A row of six blue light dots decorates the front of each arm on a robot-shaped kiosk, and this panel holds them and closes the arm, at 400 a year. The arm's side band, to which it is joined along three edges, is 62 mm wide and 478 high outside, with R15 at the two outer corners; it is open at the kiosk's body, where the panel has square corners and is joined to a flat steel frame that stands flush in the opening; the dots are discs of 21 mm, 2 thick, each backed from inside by a 32 mm disc, and a lamp strip 350 mm long stands upright on the arm's centreline, centred on the arm's height. Panel and dots face rain and sun, and the whole arm is primed and powder coated, 0.1 mm thick in all, before the dots go in.

All six dots must lie in front of the lamp. At a pitch of 65.5 mm, the row is 5 × 65.5 + 21 = 348.5 mm long, just within the strip's 350, and it stands on the panel's centreline, centred on its height as the strip is.

The panel is flat, so it is laser cut from 1.5 mm DC01 and welded to the band and the frame. The cut gives both the outline and the holes, with no tool to pay for.

Each hole is 21.4 mm. The coat takes 0.1 mm from each side, which leaves 0.1 mm round a 21 mm dot: enough to press it in by hand, and a narrow gap to look at. The 32 mm disc behind laps the hole by more than 5 mm all round for its bond, and keeps the rain out. In 1.5 mm sheet with 0.1 mm of coat on each face, a 2 mm dot stands 0.3 mm proud.

The model, in FreeCAD:

```python
"""Arm front."""

import FreeCAD as App
import Part
from FreeCAD import Vector

SKIN = 1.5
ARM_W = 62
ARM_H = 478
ARM_R = 15
DOT_D = 21
DOT_PITCH = 65.5
DOTS = 6


def grid(us, vs):
    return [(u, v) for u in us for v in vs]


def row(count, pitch, middle=0):
    return [middle + (k - (count - 1) / 2) * pitch for k in range(count)]


def holes(d, points):
    return [
        Part.makeCylinder(d / 2, SKIN + 2, Vector(x, -1, z), Vector(0, 1, 0))
        for x, z in points
    ]


DOT_PLACES = grid([ARM_W / 2], row(DOTS, DOT_PITCH))


def arm_blank():
    blank = Part.makeBox(ARM_W, SKIN, ARM_H, Vector(0, 0, -ARM_H / 2))
    corners = [
        e for e in blank.Edges
        if e.CenterOfMass.x > ARM_W - 0.01 and abs(e.Length - SKIN) < 0.01
    ]
    return blank.makeFillet(ARM_R, corners)


part = arm_blank().cut(holes(DOT_D + 0.4, DOT_PLACES))

result = part
Part.show(result)
```
